- Inner half of a joint that lets the outer part of a drone's arm come off by hand. X runs along the arm from its root, in mm.
- Arm tube: 30 outside, ends at X = 186, with a vertical 4.2 hole at 166.
- Mating plug: a cone 31 across at X = 204, losing 1 of radius every 7 inward, nose at 191. A 3 mm pin stands out of its top at X = 199, reaching a radius of 17.2, and must stop the plug turning.
- Hand sleeve: M38 x 1.5 thread from X = 191 to 204, then a plain 38.4 bore inward to 185. It must not creep loose in vibration.
- A cable connector 19 across lies inside, from X = 169.
- Load: 116 N up at X = 424.
- Outdoors, rain; 400 a year.

Everything here is round about the arm's axis, so the socket is turned from 6061-T6 bar. The tube seat is 30.1 mm, which leaves 0.1 mm for adhesive, and an M4 bolt through the tube's hole backs the bond.

Over the tube the body is 34 mm outside. At the bolt hole the bending is 116 N x 258 mm = 30 N m, or about 24 MPa if the socket carried it without the tube.

The cone centres the plug and takes the bending without play. A 3.1 mm slot, open at the mouth and cut through the top wall, receives the pin.

Just inside the thread I cut a groove 35 mm across and 3 mm wide for a 2 mm O-ring. The sleeve's 38.4 mm bore squeezes it by 0.3 mm, and the drag keeps the sleeve from creeping. The 22 mm bore clears the connector.

The part in FreeCAD (millimetres):

```python
"""Coupler socket."""

import FreeCAD as App
import Part
from FreeCAD import Vector

BOLT_HOLE = 4.2  # close clearance for an M4 bolt in shear
LEAD_IN = 0.5
BOND = 0.1  # play of a bonded metal seat
TUBE_D = 30
INNER_TUBE = (94, 186)
SOCKET_FROM, SOCKET_TO, SOCKET_D = 156, 204, 34
SLEEVE_FROM = 185
COUPLER_M = 38
COUPLER_BORE = 22
SEAT_D, SEAT_TAPER = 31, 1 / 7  # the cone's mouth, and its loss of radius a millimetre
RING_FROM = 187
RING_TO = 190
RING_D = 35
KEY_SLOT = 3.1
KEY_END = 198
ARM_BOLTS = (166, 260, 376)


def outline(corners):
    """A polygon."""
    points = [Vector(x, y, 0) for x, y in corners]
    return Part.Face(Part.makePolygon(points + points[:1]))


def seat_r(x):
    return SEAT_D / 2 - (SOCKET_TO - x) * SEAT_TAPER


TUBE_SEAT = (TUBE_D + BOND) / 2
SOCKET_OUTSIDE = [(SOCKET_FROM, SOCKET_D / 2 - LEAD_IN), (SOCKET_FROM + LEAD_IN, SOCKET_D / 2), (SLEEVE_FROM - 2, SOCKET_D / 2), (SLEEVE_FROM, COUPLER_M / 2),
                  (RING_FROM, COUPLER_M / 2), (RING_FROM, RING_D / 2), (RING_TO, RING_D / 2), (RING_TO, COUPLER_M / 2), (SOCKET_TO - 1, COUPLER_M / 2), (SOCKET_TO, COUPLER_M / 2 - 1)]
SOCKET_CONE = [(SOCKET_TO, SEAT_D / 2), (RING_TO, seat_r(RING_TO)), (RING_TO, COUPLER_BORE / 2), (INNER_TUBE[1], COUPLER_BORE / 2)]
SOCKET_SEAT = [(SOCKET_FROM, TUBE_SEAT + LEAD_IN), (SOCKET_FROM + LEAD_IN, TUBE_SEAT), (INNER_TUBE[1], TUBE_SEAT)]


def make_coupler_socket():
    profile = outline(SOCKET_OUTSIDE + SOCKET_CONE + SOCKET_SEAT[::-1])
    socket = profile.revolve(Vector(0, 0, 0), Vector(1, 0, 0), 360)
    bolt_hole = Part.makeCylinder(BOLT_HOLE / 2, 2 * COUPLER_M, Vector(ARM_BOLTS[0], 0, -COUPLER_M))

    # keeps the motor upright
    r = KEY_SLOT / 2
    slot_to = SOCKET_TO + r
    slot = Part.Wire([
        Part.Arc(Vector(KEY_END, r, 0), Vector(KEY_END - r, 0, 0), Vector(KEY_END, -r, 0)).toShape(),
        Part.LineSegment(Vector(KEY_END, -r, 0), Vector(slot_to, -r, 0)).toShape(),
        Part.LineSegment(Vector(slot_to, -r, 0), Vector(slot_to, r, 0)).toShape(),
        Part.LineSegment(Vector(slot_to, r, 0), Vector(KEY_END, r, 0)).toShape(),
    ])
    key_slot = Part.Face(slot).extrude(Vector(0, 0, COUPLER_M))
    return socket.cut(bolt_hole).cut(key_slot).removeSplitter()


result = make_coupler_socket()
Part.show(result)
```
